- Four of these hang a drone's battery floor from its lower deck.
- Deck underside to floor top: 68 mm, faces parallel.
- Both plates have 3.4 mm holes for M3 at x = ±57, y = ±30 mm from the aircraft's centre. The deck is 2 mm thick and the floor 4 mm.
- A battery cheek slides along the post through a 5.5 mm bore.
- Worst load: 110 N of push on one post, when a landing comes on one leg.
- The floor must come off for service.
- Quantity: eight a year. Use is indoors.

The cheek's 5.5 mm bore limits the diameter, so I take 5 mm bar and keep it plain from end to end. The length is the 68 mm between the plates.

Each end is tapped M3, 9 mm deep, so that either plate can be unscrewed alone. Around the thread 1 mm of wall remains. That ring has 12.6 mm², so 110 N gives 9 MPa.

Buckling is remote: π² × 69,000 × 30.7 / 68² is about 4,500 N for pinned ends. Aluminium is therefore strong enough, and lighter than steel. The post is turned and tapped from bar, with 0.2 mm edge breaks so that its ends sit flat and the cheek slides on.

The part in OpenSCAD (millimetres):

```openscad
// Bay post.

$fn = 96;

PLATE = 2;
CLAMP_H = 10;
DECK_TOP = CLAMP_H + PLATE;
POST_D = 5;
POST_THREAD = 9;
FLOOR_Z = -80;

eps = 0.01;

// A blind thread upwards from the origin; its core hole goes four pitches deeper.
module tapped_hole(d, pitch, depth) {
    core = (d - pitch) / 2;
    floor_z = depth + 4 * pitch;
    rotate_extrude()
        polygon([
            [0, -eps], [d / 2, -eps], [d / 2, depth],
            [core, depth], [core, floor_z], [0, floor_z + 0.6 * core]
        ]);
}

length = -DECK_TOP - FLOOR_Z;

r = POST_D / 2;

module pillar() {
    difference() {
        rotate_extrude()
            polygon([
                [0, 0], [r - 0.2, 0], [r, 0.2],
                [r, length - 0.2], [r - 0.2, length], [0, length]
            ]);
        tapped_hole(3, 0.5, POST_THREAD);
        translate([0, 0, length])
            rotate([180, 0, 0])
                tapped_hole(3, 0.5, POST_THREAD);
    }
}

pillar();
```
